A toy quadcopter's rotor turns on this pin. Heights are from the underside of the lower bush.
- Two oil-filled bronze bushes, 1.5 mm bore and 2 mm long, start at 0 and 5.4 mm.
- A plastic gear sits above, its underside 0.15 mm over the upper bush. Its bore is 1.47 mm up to 9.8 mm, then narrows to 1.32 mm and ends in a floor at 12.6 mm. Gear and pin must never part or slip.
- The pin goes in from below through a 3.1 mm hole and must hold the rotor down against 0.28 N of lift, with 0.15 mm of play at the lower bush.
- 13,000 rpm, 2.7 mN m. A knocked blade pushes with 5 N sideways at a height of 17.4 mm.
- 400,000 a year.

A pin with a head needs no clip or collar. At 400,000 a year I cold head it from bolt steel 23MnB4 wire, which wastes little metal, then harden it, grind the journal and plate it with nickel.

The journal is 1.47 mm, 0.03 under the bushes' bore. The blade knock acts 11 mm above the middle of the upper bush: 5 x 11 = 55 N mm, over a section modulus of 0.312 mm³, makes 176 MPa. Hardened steel bears that without bending.

The head, 2.4 mm across and 0.6 high, passes the 3.1 mm hole and takes the lift on the lower bush. Its face lies 0.15 mm below the bush when the tip meets the floor of the gear's bore.

The tip carries a straight knurl, 1.42 mm over the crests, from 9.8 mm up. It passes both bushes without touching and is 0.1 mm larger than the gear's bore, so it bites in and locks against turning. A bevelled end leads it in.

The model, in build123d:

```python
"""Rotor shaft. Heights here are above the floor on which the toy stands: the underside of the lower bush is at 22.6."""

from build123d import *

BUSH_BORE = 1.5
LOWER_BUSH = 22.6
END_PLAY = 0.15
SHAFT_D, SHAFT_HEAD_D, SHAFT_HEAD, KNURL_D, KNURL_FROM, SHAFT_TOP = BUSH_BORE - 0.03, 2.4, 0.6, 1.42, 32.4, 35.2


def turned(outline, rounds=()):
    """A solid of revolution about z, from (radius, height) corners; rounds: (number of a corner, radius)."""
    with BuildPart() as part:
        with BuildSketch(Plane.XZ) as section:
            with BuildLine():
                Polyline(*outline, close=True)
            make_face()
            for corner, radius in rounds:
                fillet(section.vertices().sort_by_distance(outline[corner])[0], radius)
        revolve(axis=Axis.Z)
    return part.part


def core_of(outline):
    """The same, filled to the axis."""
    return turned([(0, outline[0][1]), *outline, (0, outline[-1][1])])


SHAFT_UNDER_HEAD = LOWER_BUSH - END_PLAY
SHAFT = [(SHAFT_HEAD_D / 2 - 0.2, SHAFT_UNDER_HEAD - SHAFT_HEAD), (SHAFT_HEAD_D / 2, SHAFT_UNDER_HEAD - SHAFT_HEAD + 0.2), (SHAFT_HEAD_D / 2, SHAFT_UNDER_HEAD),
         (SHAFT_D / 2, SHAFT_UNDER_HEAD), (SHAFT_D / 2, KNURL_FROM - 0.2), (KNURL_D / 2, KNURL_FROM), (KNURL_D / 2, SHAFT_TOP - 0.3), (KNURL_D / 2 - 0.15, SHAFT_TOP)]

# the straight knurl stands at its crests
with BuildPart() as part:
    add(core_of(SHAFT))

result = part.part
```
